A V-groove track roller, 7 mm bore and 11 mm wide with an 11 mm inner ring, hangs under an aluminium table and needs an axle that also fixes its position. Between roller and table lies a 0.5 mm shim. The table is 19.5 mm thick; from its underside it has a 6.03 mm reamed bore, 6 mm deep, then an M6 thread right through. The guide shaft bears on the roller 14.5 mm from its axis with 112 N upward in service and about 410 N when the axis runs into its buffers. It is tightened from below to 6 N m, and 4,000 are used each year.

This is a special shoulder screw, and at 4,000 a year heading and thread rolling waste far less steel than turning. 23MnB4 is hardened after forming, and only the two seats are ground.

The 11 mm head matches the roller's inner ring, so it clamps that ring and leaves the outer one free. A 5 mm socket takes the key. The roller's seat is 6.98 mm across and 9 mm long. A cone at 30° to the axis leads to a 6 mm pilot that ends 15.5 mm below the head. Roller and shim take up 11.5 mm, so 4 mm of pilot sits in the reamed bore and places the roller; the thread only pulls.

The stud is 27 mm long under its head, which puts about 9 mm of M6 into the aluminium. In a buffer stop the roller tips with 410 N x 14.5 mm = 5.9 N m. About 5 kN of clamping keeps its 7 x 11 mm ring seated up to 5 x (11² + 7²) / (8 x 11) = 9.7 N m.

CAD program (CadQuery, mm):

```python
"""Fixed stud, built upside down: the head's underside is at z = 0 and the shank points to -Z. In use the shank points up into the table."""

from math import cos, radians, tan
import cadquery as cq

EDGE, LEAD_IN = 0.4, 0.3                     # broken edges; lead-ins on small seats
PITCH = {3: 0.5, 4: 0.7, 5: 0.8, 6: 1.0}     # ISO metric coarse threads
ROLLER_BORE = 7
ROLLER_RING_D = 11
STUD_D = 6
FIXED_STUD_L = 27
STUD_HEAD_H, STUD_KEY, STUD_SOCKET = 4.5, 5, 2.8
STUD_SEAT_D, STUD_SEAT_L, STUD_PILOT_L, STUD_CONE = ROLLER_BORE - 0.02, 9, 15.5, 30   # lengths from the head
FIXED_THREAD_AT = 17.2
STUD_NECK_D = STUD_D - 0.65 * PITCH[STUD_D]   # the thread is rolled up from this diameter
STUD_TIP = 0.7

seat, pilot, neck, run = STUD_SEAT_D / 2, STUD_D / 2, STUD_NECK_D / 2, 1 / tan(radians(STUD_CONE))

STUD_HEAD = [
    (0, STUD_HEAD_H),
    (ROLLER_RING_D / 2 - EDGE, STUD_HEAD_H),
    (ROLLER_RING_D / 2, STUD_HEAD_H - EDGE),
    (ROLLER_RING_D / 2, LEAD_IN),
    (ROLLER_RING_D / 2 - LEAD_IN, 0),
]
# Corners (r, z) of the stud's shank from its head down
stud_side = [
    (seat, 0),
    (seat, -STUD_SEAT_L),
    (pilot, -STUD_SEAT_L - (seat - pilot) * run),
    (pilot, -STUD_PILOT_L),
    (neck, -STUD_PILOT_L - (pilot - neck) * run),
    (neck, -FIXED_THREAD_AT),
    (STUD_D / 2, -FIXED_THREAD_AT),
    (STUD_D / 2, STUD_TIP - FIXED_STUD_L),
    (STUD_D / 2 - STUD_TIP, -FIXED_STUD_L),
    (0, -FIXED_STUD_L),
]

socket = (
    cq.Workplane("XY", origin=(0, 0, STUD_HEAD_H))
    .polygon(6, STUD_KEY / cos(radians(30)))
    .extrude(-STUD_SOCKET)
)

stud = (
    cq.Workplane("XZ")
    .polyline(STUD_HEAD + stud_side)
    .close()
    .revolve(360, (0, 0), (0, 1))
    .cut(socket)
)

result = stud
```
